One flank of a hospital cart needs a smooth skin that is wiped with disinfectant and bumped by beds, 30 a year. With x from the cart's front, y from its middle and z from the floor, it closes the space from the wheel skirt's top at z 215 up to the lip of a black top rail, at z 846 and y 222; behind x 725 the edge of a deck, at z 849, takes the rail's place. At the front it runs to the lip of a black front cover, at x 81 and y 222, and a corner piece joins the two lips in a 142 mm bend about x 223, z 704. The deck is there before the panel; rail, corner piece and front cover go on after it. Inward it meets a flat rear panel that ends at y 149.5, x 872, and clears a frame that reaches y 148, and brackets that reach y 212 with their tops at z 838. Three 8 mm studs of the top rail pass down through it at x/y 341/202, 521/172 and 701/202. A handle's foot, 64 × 26 mm about 770/202, is already in place when the panel slides on from the side. Outward it may reach y 250. Two lugs hold it, bonded inside its outer face at x 300 and 680 and screwed down on the skirt.

I want a single shell, about 793 mm long, 632 high and 85 deep, with no seam to clean. At 30 a year an injection mould of that size makes no sense. One simple forming tool does, so the panel is thermoformed from 4 mm ABS, then trimmed and painted. The draw makes the sheet's surface about a third larger, which leaves the 3 mm wall that is drawn, on average; a 3 mm sheet would end at some 2.3.

The walls that turn inward lean 3°, so the part leaves its tool. The rear upright edge has a 75 mm radius and the upper front corner 140, which turns knocks aside; the remaining outer edges have 11 mm, so the sheet doesn't thin to nothing there. The outer face lies at y 235, and the inner edge stops at 150, just clear of the frame and the rear panel.

The top wall has three 8.5 mm holes for the studs. The cut-out for the handle's foot is open toward the frame, with 1 mm of air, so the panel can go on and come off with the handle in place.

The part in build123d (millimetres):

```python
"""Far side panel."""

import math
from functools import cache
from build123d import *

CUT, KEEP = Mode.SUBTRACT, Mode.INTERSECT
Y = Vector(0, 1, 0)
Z = Vector(0, 0, 1)


def facing(way, *points):
    """Places whose z points that way."""
    return [Plane(p, z_dir=way).location for p in points]


def both(*points):
    """Each point and its twin across the middle plane."""
    return [(x, side * y, z) for x, y, z in points for side in (-1, 1)]


SKIRT_Z = (145, 215)
FORMED = 3
DRAFT = 3
BODY_HALF, BODY_REAR, BODY_R, PANEL_FRONT, PANEL_TOP, PANEL_R, PANEL_IN, PANEL_EDGE_R = 235, 872, 75, 83, 844, 140, 150, 11
LEDGE_Z = 854
LEDGE_Y = 222
BRACKET_Z = 838
HANDLE_Y = 202
HANDLE_BLOCK = (738, 802, 13)
RAIL_STUDS = facing(Z, *both(*[(x, y, BRACKET_Z) for x, y in ((341, 202), (521, 172), (701, 202))]))  # the top rails pull off


def outline(*corners):
    """A polygon; a corner's third number is its radius."""
    area = sum(a[0] * b[1] - a[1] * b[0] for a, b in zip(corners, corners[1:] + corners[:1]))
    with BuildSketch() as s:
        Polygon(*[c[:2] for c in (corners if area > 0 else corners[::-1])], align=None)
        for c in corners:
            if len(c) > 2 and c[2] > 0:
                fillet(s.vertices().sort_by_distance((*c[:2], 0))[0], c[2])
    return s.sketch


def rect(u0, u1, v0, v1, r=0):
    return outline((u0, v0, r), (u1, v0, r), (u1, v1, r), (u0, v1, r))


def along_z(sketch, z0, z1, mode=Mode.ADD, at=Pos()):
    extrude(at * Pos(0, 0, z0) * sketch, z1 - z0, dir=Plane(at).z_dir, mode=mode)


def block(x0, x1, y0, y1, z0, z1, mode=Mode.ADD):
    with Locations(((x0 + x1) / 2, (y0 + y1) / 2, (z0 + z1) / 2)):
        Box(abs(x1 - x0), abs(y1 - y0), abs(z1 - z0), mode=mode)


def rounds(d, z0, z1, at=(Pos(),), mode=Mode.ADD):
    with Locations(*[place * Pos(0, 0, (z0 + z1) / 2) for place in at]):
        Cylinder(d / 2, abs(z1 - z0), mode=mode)


def edges_at(part, axis, end):
    """The outer edges of the face at one end of a part."""
    return part.faces().filter_by(axis).sort_by(axis)[end].outer_wire().edges()


@cache
def side_panel_body(inset=0):
    rim = PANEL_IN - 10
    grow = (LEDGE_Y - rim) * math.tan(math.radians(DRAFT)) - inset
    with BuildPart() as p:
        plan = outline((PANEL_FRONT - grow, 150), (BODY_REAR + 1 - inset, 150), (BODY_REAR + 1 - inset, PANEL_TOP + grow), (PANEL_FRONT - grow, PANEL_TOP + grow, PANEL_R + grow))
        extrude(Plane.XZ.offset(rim) * plan, BODY_HALF - inset - rim, dir=-Y, taper=DRAFT)
        fillet(edges_at(p, Axis.Y, 0).sort_by(Axis.X)[-1], BODY_R - inset)
        walls = [f for f in p.faces() if f.normal_at().Z > 0.5 or f.normal_at().X < -0.5]
        fillet([e for f in walls for e in f.edges() if sum(e.is_same(o) for h in walls for o in h.edges()) == 1 and e.center().Y < -rim - 1 and e.center().Z > 200], PANEL_EDGE_R - inset)
    return p.part


def panel_notch():
    """Open toward the frame, so that the panel slides on past the handle's foot"""
    x0, x1, half = HANDLE_BLOCK
    return rect(x0 - 1, x1 + 1, -HANDLE_Y - half - 1, 0)


@cache
def make_near_side_panel():
    with BuildPart() as p:
        add(side_panel_body())
        add(side_panel_body(FORMED), mode=CUT)
        block(0, 900, -300, -PANEL_IN, SKIRT_Z[1] + 0.5, 900, KEEP)
        rounds(8.5, 0, LEDGE_Z - BRACKET_Z, RAIL_STUDS, CUT)
        along_z(panel_notch(), BRACKET_Z - 5, LEDGE_Z, CUT)
    return p.part


with BuildPart() as p:
    add(mirror(make_near_side_panel(), Plane.XZ, mode=Mode.PRIVATE))

result = p.part
```
